A steel shelf, 12 mm thick, stands out 190 mm from the 8 mm wall of a mast and carries the gearbox and motor of a lift. This part props the shelf's motor end from below, in the right angle between the shelf's underside and the wall, where it takes about 1.8 kN at 120 mm from the wall, up or down as the drive's torque reverses; the wall below is free for 400 mm. Sixty a year, for indoor use.

The load reverses with every lift, so the gusset must be joined along both edges. I cut it from 10 mm S235 by laser and weld it to shelf and mast.

Along the shelf it runs 185 mm and stops 5 mm short of the edge, which leaves a place to end the weld. Down the wall it runs 290 mm. The steel itself hardly needs that: 1,800 × 120 / (10 × 290² / 6) = 1.5 MPa. The thin wall gains from it, because the 216 N m reach it as a couple over a long seam. Pull and push each spread over half of it, with their middles two thirds of its length apart, so each is about 216 / (0.29 × 2 / 3) = 1.1 kN.

Both tips are cut back to 15 mm wide toes. A sharp point would burn away in the weld.

The model, in CadQuery:

```python
"""Large shelf gusset, drawn upside down: from the corner between shelf and wall, x runs out along the shelf and y down the wall."""

import cadquery as cq

GUSSET = dict(t=10, toe=15)
SHELF = dict(large=(185, 290))


def gusset(width, height, t, toe=GUSSET["toe"]):
    return (
        cq.Workplane("XY")
        .polyline([(0, 0), (width, 0), (width, toe), (toe, height), (0, height)])
        .close()
        .extrude(t)
    )


result = gusset(*SHELF["large"], GUSSET["t"])
```
